The front of a mower's battery lid is still open and needs a face that lets in cooling air through at least 35 cm² of openings, none of which passes anything 12 mm thick. Measured from the machine's middle and the lid's lower edge, the 1.2 mm steel shell that it closes has a front line running straight across for 95 mm to each side and then sweeping back by 61 mm to the side walls, whose inner faces are at 271 mm; the shell's inside is 88 mm high over the straight part, 97 mm at its shoulder 190 mm out, and 53 mm at the walls. As the foremost surface it meets wet stalks all day and now and then a post, with up to 1200 N; 300 a year.

The face follows the shell's front line: a flat middle 190 mm wide and two cheeks folded back by 19 degrees. It is 1.2 mm DC01, the same thickness as the shell, so the seam welds evenly and grinds flush. The outline lies just inside the shell's inner faces. Laser cutting makes outline and vents in one pass, before the two folds.

Three slots in the middle, 150 mm long and 10.5 mm high, give about 41 cm² and meet the air demand alone. Two bridges, 8 mm wide, divide each slot, so that the strips between them do not flap or bend. Each cheek has a round vent of 74 mm made of narrow crescents, two darts and a small ring, held together by 5 mm bridges.

A square hit on a post with 1200 N will dent this sheet. That is accepted: the face is a cover, not a bumper.

The model, in build123d:

```python
"""Nose face. Welded into the battery lid's shell: a vented middle and two swept-back cheeks.
x runs to the machine's left from its middle, y to its rear, z up from the ground; the lid's lower edge lies at z = 246, its front at y = -497."""

import math
from build123d import *

SIDES = (-1, 1)  # right, left
FORE = (0, -1, 0)
SKIN = 1.2  # hood, nose and hatch
BEND_R = 2  # inside, on most folded sheet
FRAME_X = 271
FRONT_Y = -436
HOOD_X, HOOD_LOW, HOOD_TOP, HOOD_TOP_X, SHOULDER_Z = FRAME_X + SKIN, 246, 424, 190, 372
SEAM_Y = -163
NOSE_Y, NOSE_X, NOSE_FALL = -497, 95, 14.8
SEAM_INSET = SKIN + 0.05  # welded-in panels lie this far inside the shell's outer face
VENT_W, VENT_H, VENT_Z, VENT_PITCH, VENT_BRIDGE_X, VENT_BRIDGE = 150, 10.5, 294.5, 20.5, 24.5, 8
ROSETTE_R, ROSETTE_Z, ROSETTE_ALONG, ROSETTE_BRIDGE = 37, 292, 88, 5


def tan(degrees):
    return math.tan(math.radians(degrees))


def polar(radius, degrees, centre=(0, 0)):
    return centre[0] + radius * math.cos(math.radians(degrees)), centre[1] + radius * math.sin(math.radians(degrees))


def outline(points):
    """A flat face through (x, y) corners; a third number rounds that corner."""
    with BuildSketch() as sketch:
        Polygon(*[p[:2] for p in points], align=None)
        for p in points:
            if len(p) > 2 and p[2]:
                fillet(sketch.vertices().sort_by_distance((*p[:2], 0))[0], p[2])
    face = sketch.face()
    return face if face.normal_at().Z > 0 else -face


def flange_plane(points, outward):
    """The plane of a flat polygon, facing outward."""
    ring = [Vector(p[:3]) for p in points]
    normal = sum((a.cross(b) for a, b in zip(ring, ring[1:] + ring[:1])), Vector()).normalized()
    return Plane(ring[0], (ring[1] - ring[0]).normalized(), normal if normal.dot(Vector(outward)) > 0 else -normal)


def sheet_metal(flanges, thickness, outward, radius=BEND_R):
    """Folded sheet. Each flange is a polygon of (x, y, z) corners on one face of the sheet, a fourth number rounding that corner.
    The first flange faces outward; each later one is bent from an earlier one along the edge that they share."""
    rings = [[Vector(p[:3]) for p in points] for points in flanges]
    sides = lambda ring: list(zip(ring, ring[1:] + ring[:1]))
    planes, folds = [flange_plane(flanges[0], outward)], []
    inward = lambda k, a, b: planes[k].z_dir.cross(b - a).normalized() * (1 if sum((p.cross(q) for p, q in sides(rings[k])), Vector()).dot(planes[k].z_dir) > 0 else -1)
    for k in range(1, len(rings)):
        j, a, b, c, d = next((j, a, b, c, d) for j in range(k) for a, b in sides(rings[j]) for c, d in sides(rings[k]) if (a, b) in ((c, d), (d, c)))
        winding = sum((p.cross(q) for p, q in sides(rings[k])), Vector())
        same = inward(j, a, b).dot(planes[j].z_dir.cross(d - c)) > 0
        planes.append(flange_plane(flanges[k], -winding if same else winding))
        angle, convex = planes[j].z_dir.get_angle(planes[k].z_dir), inward(k, c, d).dot(planes[j].z_dir) < 0
        folds.append((a, b, angle, convex, (radius + thickness * convex) * tan(angle / 2), {j: inward(j, a, b), k: inward(k, c, d)}))
    with BuildPart() as part:
        flats = []
        for k, plane in enumerate(planes):
            flat = lambda p: tuple(plane.to_local_coords(p))[:2]
            with BuildSketch(plane) as flange:
                add(outline([(*flat(Vector(p[:3])), *p[3:]) for p in flanges[k]]))
                for a, b, _, _, setback, ways in folds:
                    if k in ways:
                        relief = (b - a).normalized() * (thickness + setback)
                        add(outline([flat(p) for p in (a - relief - ways[k], b + relief - ways[k], b + relief + ways[k] * setback, a - relief + ways[k] * setback)]), mode=Mode.SUBTRACT)
            flats.append([Vector(v) for v in flange.sketch.vertices()])
            extrude(amount=-thickness, dir=plane.z_dir)
        for a, b, angle, convex, setback, ways in folds:
            along, (j, way) = (b - a).normalized(), next(iter(ways.items()))
            spans = [[(v - a).dot(along) for v in flats[k] if abs((v - a).dot(w) - setback) < 1e-4] for k, w in ways.items()]
            low, high = max(0, *map(min, spans)), min((b - a).length, *map(max, spans))
            start, normal = a + way * setback, planes[j].z_dir
            section = Face(Wire.make_polygon([start + along * s - normal * t for s, t in ((low, 0), (high, 0), (high, thickness), (low, thickness))]))
            revolve(section, Axis(start - normal * (radius + thickness if convex else -radius), way.cross(normal) * (1 if convex else -1)), angle)
    return part.part


SHOULDER = math.degrees(math.atan2(HOOD_TOP - SHOULDER_Z, HOOD_X - HOOD_TOP_X))
CHEEK_SWEEP = math.degrees(math.atan2(FRONT_Y - NOSE_Y, HOOD_X - NOSE_X))


def hood_section(inset=0):
    """Top edge, shoulder and lower edge of the hood's left half as (x, z), that far inside its outer face."""
    return (HOOD_TOP_X - inset * tan(SHOULDER / 2), HOOD_TOP - inset), (HOOD_X - inset, SHOULDER_Z - inset * tan(45 - SHOULDER / 2)), (HOOD_X - inset, HOOD_LOW)


def nose_y(x):
    return NOSE_Y + max(abs(x) - NOSE_X, 0) * tan(CHEEK_SWEEP)


def on_nose(x, z, y=None):
    """Where a point of the hood's section comes to lie on the falling nose, at y or at its front."""
    y = nose_y(x) if y is None else y
    return x, y, z - (SEAM_Y - y) * tan(NOSE_FALL)


def rosette():
    """The round vent: two pairs of crescents, two darts and a broken ring about a hole."""
    r = ROSETTE_R
    with BuildSketch() as vent:
        for pole, outer, inner in (((4.5, r - 0.3), r, r - 6.6), ((3, r - 3), 22.5, 16)):
            with BuildLine():
                ThreePointArc(pole, (outer, 0), (pole[0], -pole[1]))
                ThreePointArc((pole[0], pole[1] - 0.7), (inner, 0), (pole[0], 0.7 - pole[1]))
                for s in SIDES:
                    Line((pole[0], s * pole[1]), (pole[0], s * (pole[1] - 0.7)))
            make_face()
        mirror(about=Plane.YZ)
        with BuildSketch(mode=Mode.PRIVATE) as darts:
            for s in SIDES:
                add(outline([(-9.5, s * 11), (9.5, s * 11), (0, s * 32, 0.5)]))
            Circle(15.5, mode=Mode.SUBTRACT)
        add(darts.sketch)
        Circle(11.2)
        Circle(7.5, mode=Mode.SUBTRACT)
        Rectangle(2 * r + 2, ROSETTE_BRIDGE, mode=Mode.SUBTRACT)
        Rectangle(ROSETTE_BRIDGE, 25, mode=Mode.SUBTRACT)
        Circle(4.7)
    return vent.sketch


(tx, tz), (sx, sz), _ = hood_section(SEAM_INSET)
foot = lambda x: (x, nose_y(x), HOOD_LOW)
middle = [foot(-NOSE_X), foot(NOSE_X), on_nose(NOSE_X, tz), on_nose(-NOSE_X, tz)]
cheeks = [[foot(s * NOSE_X), foot(s * sx), (*on_nose(s * sx, sz), 3), (*on_nose(s * tx, tz), 3), on_nose(s * NOSE_X, tz)] for s in SIDES]
with BuildPart() as face:
    add(sheet_metal([middle, *cheeks], SKIN, FORE))
    with BuildSketch(Plane.XZ.offset(-NOSE_Y)):
        with Locations((0, VENT_Z)):
            with GridLocations(0, VENT_PITCH, 1, 3):
                SlotOverall(VENT_W, VENT_H)
            with GridLocations(2 * VENT_BRIDGE_X, 0, 2, 1):
                Rectangle(VENT_BRIDGE, 3 * VENT_PITCH, mode=Mode.SUBTRACT)
    extrude(amount=-SKIN, mode=Mode.SUBTRACT)
    x, y = polar(ROSETTE_ALONG, CHEEK_SWEEP, (NOSE_X, NOSE_Y))
    for s in SIDES:
        normal = Vector(s * tan(CHEEK_SWEEP), -1, 0)
        with BuildSketch(Plane((s * x, y, ROSETTE_Z), (1, s * tan(CHEEK_SWEEP), 0), normal)):
            add(rosette())
        extrude(amount=SKIN, dir=-normal, mode=Mode.SUBTRACT)

result = face.part
```
